The open top of a welded aluminium hull needs a seat for its screwed-on deck. The deck carries a heavy arm on a turret.

- The hull's inner faces are at x ±412 and y ±165 mm from its centre. The seat is welded to all four walls, flush with their top edges.
- The deck is fixed by thirteen M6 countersunk screws, which reach 8 mm below its underside: at x −329, −219, −40, 70, 180 and 350, y ±153, and one at (−402, 0).
- The arm can put a moment of 520 N m into the deck.
- Drive units 251 mm wide are lowered through the opening and need some room to be guided past its edges.
- The joint is bedded in sealant and sees rain.
- The deck comes off for repairs, so its threads are used again.
- Yearly need: 30.

I cut the seat as one closed frame from 8 mm 6061 plate. Four separate bars would put a joint in every corner, each a place to leak and to pull the hull out of square. The laser makes the frame in one pass.

Thickness comes from the screws: they reach 8 mm below the deck, and the M6 threads use all of it. If the 520 N m acts across the hull, the two screw rows, 306 mm apart, share 1.7 kN a row, or about 280 N a screw.

The frame is 824 × 330 mm outside and 20 mm wide, which leaves an opening of 784 × 290 mm, enough for the 251 mm drive units. The side screws sit 12 mm from the outer edge and 8 mm from the inner one. The inner corners have a 10 mm radius. The holes are tapped after welding, so heat and spatter do not spoil the threads.

CAD program (OpenSCAD, mm):

```openscad
// Hull rim.

$fn = 96;

HULL_Y = 165;
BELLY_X = 415;
BELLY_T = 3;
RIM_FRAME_W = 20;
RIM_FRAME_T = 8;
DECK_SCREWS = [
    for (x = [-329, -219, -40, 70, 180, 350], s = [-1, 1]) [x, s * 153],
    [-402, 0]
];  // M6, x and y from the hull's centre

length = 2 * (BELLY_X - BELLY_T);
eps = 0.01;

module drilled(points, d, depth) {
    for (p = points)
        translate([p[0], p[1], -eps])
            cylinder(d = d, h = depth + 2 * eps);
}

difference() {
    linear_extrude(RIM_FRAME_T)
        difference() {
            square([length, 2 * HULL_Y], center = true);
            offset(r = 10)
                square([length - 2 * RIM_FRAME_W - 20, 2 * (HULL_Y - RIM_FRAME_W) - 20], center = true);
        }
    drilled(DECK_SCREWS, 6, RIM_FRAME_T);
}
```
